- One of two identical discs that orbit inside a fixed ring of pins and turn a robot joint. The second is fitted turned over, half an orbit away.
- Datum: the disc's centre; angles from crank 1.
- Ring: forty pins of 5.996 mm on a 154 mm circle, in a land of radius 77.4.
- Cranks: three at radius 42, every 120°, each moving the disc on a 1.5 mm throw. Rollers run directly on the disc, on a 34 mm circle round each eccentric.
- Carrier posts at 60°, 180°, 300°: flanks ±35° from an apex at radius 16, nose R17, outer radius 63, corners R9.
- Input pinion on the main axis: 33.2 mm.
- Axial room for both discs: 22.3 mm.
- Torque: 392 N m rated, 980 N m peak; up to 12.9 kN on a crank bore.
- Play at the pins: about 0.5 arcminute.
- 20,000 a year, grease-lubricated.

Pins and rollers both roll on the disc itself, so it is 100Cr6 hardened through to 60 HRC. A forged ring is turned and milled, and after hardening the lobes and crank bores are ground in one holding. That removes the hardening movement and ties the lobes to the bores.

There are 39 lobes, one fewer than the pins. They are ground for a 6.000 mm pin, so the play is 2 × 0.004 / 58.5 rad, or 0.5 arcminute. Tips are relieved by 0.01 mm, and a groove 0.6 mm deep in each root lets the wheel run out. The lobes start a quarter pitch off the crank line, so a disc turned over stands half a pitch on.

Each window follows its post at 2 mm: the throw plus 0.5 clearance. This leaves a rim of 6.9 mm under the root grooves. The 40 mm centre hole orbits with the disc and still clears the pinion by 1.9 mm. Two discs of 11 mm leave 0.3 mm of float.

The part in build123d (millimetres):

```python
"""Cycloid disc."""

from math import cos, hypot, pi, radians, sin, tan
from build123d import *

EDGE = 0.3
DRILL_POINT = 140
PIN_COUNT, PIN_CIRCLE_R, PIN_D = 40, 77, 6
LOBES = PIN_COUNT - 1
LOBE_PHASE = 360 / LOBES / 4  # a quarter pitch, so that the same disc turned over is half a pitch on
LOBE_RELIEF = 0.01  # at the tips, for run-out and grease; it fades to nothing on the driving flanks
ROOT_R, ROOT_DEPTH = 2.5, 0.6  # a groove in each root, where the grinding wheel runs out
THROW = 1.5
DISC_W = 11
DISC_HOLE_D = 40
WINDOW_GAP = THROW + 0.5
GREASE_HOLE_D, GREASE_HOLE_R, GREASE_HOLE_ANGLE = 6, 61, 25  # they also clamp the disc on the mill
CRANK_COUNT, CRANK_R = 3, 42
POST_ANGLE = 180 / CRANK_COUNT
POST_OUTER_R, POST_APEX_R, POST_FLANK_ANGLE, POST_NOSE_R, POST_CORNER_R = 63, 16, 35, 17, 9
ECCENTRIC_D = 24
ROLLER_D = 5
DISC_BORE_D = ECCENTRIC_D + 2 * ROLLER_D
CRANK_ANGLES = [k * 360 / CRANK_COUNT for k in range(CRANK_COUNT)]


def polar(radius, angle):
    return radius * cos(radians(angle)), radius * sin(radians(angle))


def circle_of(radius, count, start=0):
    return [polar(radius, start + k * 360 / count) for k in range(count)]


CRANK_SPOTS = circle_of(CRANK_R, CRANK_COUNT)
GREASE_SPOTS = [polar(GREASE_HOLE_R, a + side * GREASE_HOLE_ANGLE) for a in CRANK_ANGLES for side in (-1, 1)]
ROOT_SPOTS = circle_of(PIN_CIRCLE_R - THROW - PIN_D / 2 - ROOT_DEPTH + ROOT_R, LOBES, LOBE_PHASE)


def chamfered(corners):
    """The points of a closed outline; a corner with a third number is broken by that much."""
    points = []
    for before, corner, after in zip([corners[-1], *corners], corners, [*corners[1:], corners[0]]):
        if len(corner) == 2:
            points.append(corner)
            continue
        r, z, size = corner
        for other in (before, after):
            share = size / hypot(other[0] - r, other[1] - z)
            points.append((r + (other[0] - r) * share, z + (other[1] - z) * share))
    return points


def section(*corners):
    """Half section (radius, level) of a round piece."""
    with BuildSketch(Plane.XZ) as sketch:
        with BuildLine():
            Polyline(chamfered(corners), close=True)
        make_face()
    return sketch.sketch


def hole_tool(*steps, mouth, far_mouth=0, pointed=False):
    """The room of a hole down from z = 0: steps of (diameter, depth), chamfered mouths, a drill's point."""
    corners, top = [(0, 0), (steps[0][0] / 2 + mouth, 0)], mouth
    for diameter, depth in steps:
        corners += [(diameter / 2, -top), (diameter / 2, -depth)]
        top = depth
    radius = steps[-1][0] / 2
    if far_mouth:
        corners[-1:] = [(radius, far_mouth - top), (radius + far_mouth, -top)]
    with BuildPart(mode=Mode.PRIVATE) as tool:
        revolve(section(*corners, (0, -top - pointed * radius / tan(radians(DRILL_POINT / 2)))), Axis.Z)
    return tool.part


def on_face(spots, level, rear=False):
    return [Location((x, y, level), (180 * rear, 0, 0)) for x, y in spots]


def lobe_point(lobe, outside=0):
    """A point of the disc's rim, so many lobes on from a root on +x: the pins' path less their radius and the relief."""
    t = 2 * pi * lobe / LOBES
    path = Vector(PIN_CIRCLE_R * cos(t) - THROW * cos(PIN_COUNT * t), PIN_CIRCLE_R * sin(t) - THROW * sin(PIN_COUNT * t))
    swing = THROW * PIN_COUNT
    normal = Vector(PIN_CIRCLE_R * cos(t) - swing * cos(PIN_COUNT * t), PIN_CIRCLE_R * sin(t) - swing * sin(PIN_COUNT * t))
    relief = LOBE_RELIEF * normal.normalized().dot(Vector(cos(PIN_COUNT * t), sin(PIN_COUNT * t))) ** 4
    return path - normal.normalized() * (PIN_D / 2 + relief - outside)


def post_outline(grown=0):
    """Rounded triangle of a carrier post on +x, grown all round."""
    apex = POST_APEX_R - grown / sin(radians(POST_FLANK_ANGLE))
    x, y = polar(2 * POST_OUTER_R, POST_FLANK_ANGLE)
    with BuildSketch(mode=Mode.PRIVATE) as sketch:
        Polygon((apex, 0), (apex + x, -y), (apex + x, y), align=None)
        with Locations(Rot(Z=180)):
            Circle(POST_OUTER_R + grown, mode=Mode.INTERSECT)
        fillet(sketch.vertices().group_by(Axis.X)[-1], POST_CORNER_R + grown)
        fillet(sketch.vertices().sort_by(Axis.X)[0], POST_NOSE_R + grown)
    return sketch.sketch


# Hardened through to 60 HRC, then ground: both faces, and in one holding the crank bores and the lobes, whose form holds +-0.003
with BuildPart() as disc:
    with BuildSketch():
        with BuildLine():
            for lobe in range(LOBES):
                Spline([lobe_point(lobe + (1 - cos(pi * k / 20)) / 2).rotate(Axis.Z, LOBE_PHASE) for k in range(21)])
        make_face()
        with PolarLocations(0, CRANK_COUNT, POST_ANGLE):
            add(post_outline(WINDOW_GAP), mode=Mode.SUBTRACT)
        with Locations(ROOT_SPOTS):
            Circle(ROOT_R, mode=Mode.SUBTRACT)
    extrude(amount=DISC_W)
    with Locations(on_face(GREASE_SPOTS, DISC_W)):
        Hole(GREASE_HOLE_D / 2)
    with Locations((0, 0, DISC_W)):
        add(hole_tool((DISC_HOLE_D, DISC_W), mouth=EDGE, far_mouth=EDGE), mode=Mode.SUBTRACT)
    with Locations(on_face(CRANK_SPOTS, DISC_W)):
        add(hole_tool((DISC_BORE_D, DISC_W), mouth=EDGE, far_mouth=EDGE), mode=Mode.SUBTRACT)

result = disc.part
```
